A thin steel cup hangs from an 8 mm wide bracket welded along its side. Shaking would work the wall at that narrow seam, so a saddle is wanted at the bracket's upper and at its lower end.

- Datum: the cup's axis; mm.
- Cup: stainless 304, 0.8 wall, outside radius 42.1 at the upper saddle and 40.2 at the lower.
- Bracket: 8 wide, reaching from the wall to 52.5 from the axis; the saddle is welded to its end face.
- A flat box front stands 53 from the axis; stay clear of it.
- Load: 24 N sideways at the cup's axis, about 41 from the seam, in both directions.
- It is washed with the cup, and hands touch it.
- 6,000 a year, preferably of one shape.

The sideways load twists the seam with 24 × 0.041 = 1 N m. Across the bracket's 8 mm that is a push and pull of 123 N on a 0.8 mm wall. Spread over a 44 mm wide saddle it falls to 22 N, and that sets the width.

The piece is a flat crescent, laser cut from 3 mm 304 to match the cup for welding, then deburred. Its inner edge has the upper radius, 42.1 mm. At the lower end the same piece is moved in until it touches, and stands off by about 0.4 mm at its tips, which the weld fills. One shape so serves both places.

From 9 mm deep at the bracket it tapers to 3 mm at the tips. Its back ends 51.1 mm from the axis, 1.9 mm short of the box.

The part in FreeCAD (millimetres):

```python
"""Cup rib. Saddle on each end of the bracket, which spreads its load over the thin wall. Origin: the cup's axis."""

import FreeCAD as App
import Part
from FreeCAD import Vector

CUP_X = (-64, 108)
CUP_ROWS = ((35, 0), (35.3, 14), (40, 70), (42.5, 125), (43, 172))  # radius, height
BRACKET_X = (10, 50)
BRACKET_THICK = 8
RIB_HALF, RIB_THICK, RIB_BACK, RIB_TIP = 22, 3, 9, 3


def cup_r(height):
    (r0, h0), (r1, h1) = next(pair for pair in zip(CUP_ROWS, CUP_ROWS[1:]) if pair[1][1] >= height)
    return r0 + (r1 - r0) * (height - h0) / (h1 - h0)


r = cup_r(BRACKET_X[1] + RIB_THICK - CUP_X[0])
tip = (r ** 2 - RIB_HALF ** 2) ** 0.5 + RIB_TIP
profile = Part.makePolygon([
    Vector(0, RIB_HALF, 0),
    Vector(-tip, RIB_HALF, 0),
    Vector(-r - RIB_BACK, BRACKET_THICK, 0),
    Vector(-r - RIB_BACK, -BRACKET_THICK, 0),
    Vector(-tip, -RIB_HALF, 0),
    Vector(0, -RIB_HALF, 0),
    Vector(0, RIB_HALF, 0),
])
part = Part.Face(profile).extrude(Vector(0, 0, RIB_THICK))
part = part.cut(Part.makeCylinder(r, RIB_THICK))

result = part
Part.show(result)
```
